- 80 a year, two per tractor: left and right halves of a kerb on a steel deck, inside the walls of a lift-off cabinet. The kerb carries the rain seal.
- Datum: the middle of the rear wall's inner face, at deck level; y forward.
- Side walls: inner faces at x = ±364. Front wall: inner face at y = 836. The rear corners are cut at 45°, from x = 315 at y = 0 to y = 49 at x = 364.
- Seal: a hollow D profile, 20 wide, glued to the kerb's outer face. It needs a gap of 8 to the walls.
- Below the seal, along each side, an 8 thick bar, 22 high, lies on the deck in the same gap. It is welded to the kerb, and the cabinet's side wall is screwed to it with three M6 screws, which end inside the bar.
- In front, each half meets the nose's kerb, which starts at y = 828 with its faces at x = 286 and 290.
- The joint to the deck must be watertight. The load is only the seal's squeeze, knocks from the cabinet as it is lowered, and what the side walls' screws pass on through the bars.

The seal wants a smooth face everywhere 8 mm inside the walls, with few joints that could leak. One folded strip per half follows the wall: half the rear, the 45° corner, the long side and a short return to the nose's kerb. Only the ends need joining.

The height is the sum of what sits on it: 22 mm of bar and 20 mm of seal make 42 mm.

I take 4 mm S235, laser-cut and folded with a 4 mm inner radius. It is thick enough for a continuous weld to the deck and stands up to the cabinet's knocks.

The strip has no holes and is symmetrical about its mid-height. Turned over, the same piece is the other half, so 80 a year come from one drawing and one bending setup. The return ends at x = 286, level with the inner face of the nose's kerb, which butts against it.

The part in CadQuery (millimetres):

```python
"""Cabinet upstand."""

import cadquery as cq

SKIN = 2
UPSTAND_T, UPSTAND_H, UPSTAND_GAP = 4, 42, 8  # a kerb welded to the deck, so far inside the walls of cabinet and nose
CAB, CAB_REAR, CORNER = 366, 10, 50
CAB_FRONT = 850
NOSE_PLAN = [(300, CAB_FRONT), (300, 1050), (90, 1250)]
NOSE_END = NOSE_PLAN[-1][1]


def inside_walls(far):
    """The right half of the plan of cabinet and nose, so far inside their outer faces, from the rear to the front."""
    plan = [cq.Vector(*p) for p in ((0, CAB_REAR), (CAB - CORNER, CAB_REAR), (CAB, CAB_REAR + CORNER), (CAB, CAB_FRONT), *NOSE_PLAN, (0, NOSE_END))]
    inward = [cq.Vector(0, 0, 1).cross(q - p).normalized() for p, q in zip(plan, plan[1:])]
    moved = [p + (a + b) * (far / (1 + a.dot(b))) for p, a, b in zip(plan[1:], inward, inward[1:])]
    return [(p.x, p.y) for p in moved]


KERB = inside_walls(SKIN + UPSTAND_GAP)


def make_cabinet_upstand():
    """One half; turned over, it is the other. y = 0 lies 12 behind the rear wall's inner face; z = 0 is at mid-height, 21 above the deck."""
    outer = KERB[:3]
    inner = inside_walls(SKIN + UPSTAND_GAP + UPSTAND_T)[:3]
    end = KERB[3][0] - UPSTAND_T
    section = [(0, outer[0][1]), *outer, (end, outer[-1][1]), (end, inner[-1][1]), *inner[::-1], (0, inner[0][1])]
    upstand = cq.Workplane("XY").polyline(section).close().extrude(UPSTAND_H / 2, both=True)

    # bends
    for corners, radius in ((outer, 2 * UPSTAND_T), (inner, UPSTAND_T)):
        for x, y in corners:
            upstand = upstand.edges(cq.selectors.NearestToPointSelector((x, y, 0))).fillet(radius)
    return upstand


result = make_cabinet_upstand()
```
